The rear of a 600 g toy robot rolls on two free rollers; please design the roller. Take the axis of its pin as datum. The pin is steel, 2.0 mm across, fixed and level, 11 mm above the ground. The roller runs in a well 9.6 mm wide and 24 mm long at pin height. The cover above it has a 12 mm inside radius about the pin and narrows to 9.4 mm at its top. The roller must not rub on either.

It follows the floor at 0.16 m/s under about 1 N, indoors, with no upkeep. Once in a safety test it carries 21 N for 10 s. We need 100,000 a year.

The pin's height fixes the diameter at 22 mm. At about 140 rpm and 1 N, plain ABS on steel is enough, so the roller is one moulding with no separate bush.

The mould parts at mid-width, so every face drafts both ways from there. The bore is 2.15 mm in the middle, 0.15 mm over the pin, and opens slightly toward its ends. The hub is 9.0 mm long and the rim 8 mm wide. The hub therefore meets the well's walls first, with about 0.3 mm to spare on each side, and the rim never rubs.

A 1.6 mm web joins hub and rim, which avoids a thick solid disc that would sink as it cools. It also leaves a sunk face for the gate. The tread has 24 shallow grooves, 0.4 mm deep at mid-width.

CAD program (CadQuery, mm):

```python
"""Idler roller, drawn lying on its side: the pin's axis is z, and z = 0 is at mid-width."""

import cadquery as cq

PIN_BORE = 2.15
IDLER_D = 22.0
IDLER_W = 8.0
IDLER_RIBS = 24


def turned(profile):
    """A profile of (radius, height), revolved about z."""
    return cq.Workplane("XZ").polyline(profile).close().revolve(360, (0, 0, 0), (0, 1, 0))


r, half, bore = IDLER_D / 2, IDLER_W / 2, PIN_BORE / 2
quarter = [(bore + 0.06, half + 0.5), (2.6, half + 0.5), (2.7, 0.8), (r - 2, 0.8), (r - 1.9, half), (r - 0.1, half)]
idler = turned([(bore, 0), *quarter, (r, 0), *((x, -z) for x, z in quarter[::-1])])

groove = turned([(0, -half), (0.62, -half), (0.5, 0), (0.62, half), (0, half)]).val()
grooves = (
    cq.Workplane("XY")
    .polarArray(r + 0.1, 7.5, 360, IDLER_RIBS)
    .eachpoint(lambda loc: groove.moved(loc))
)

result = idler.cut(grooves)
```
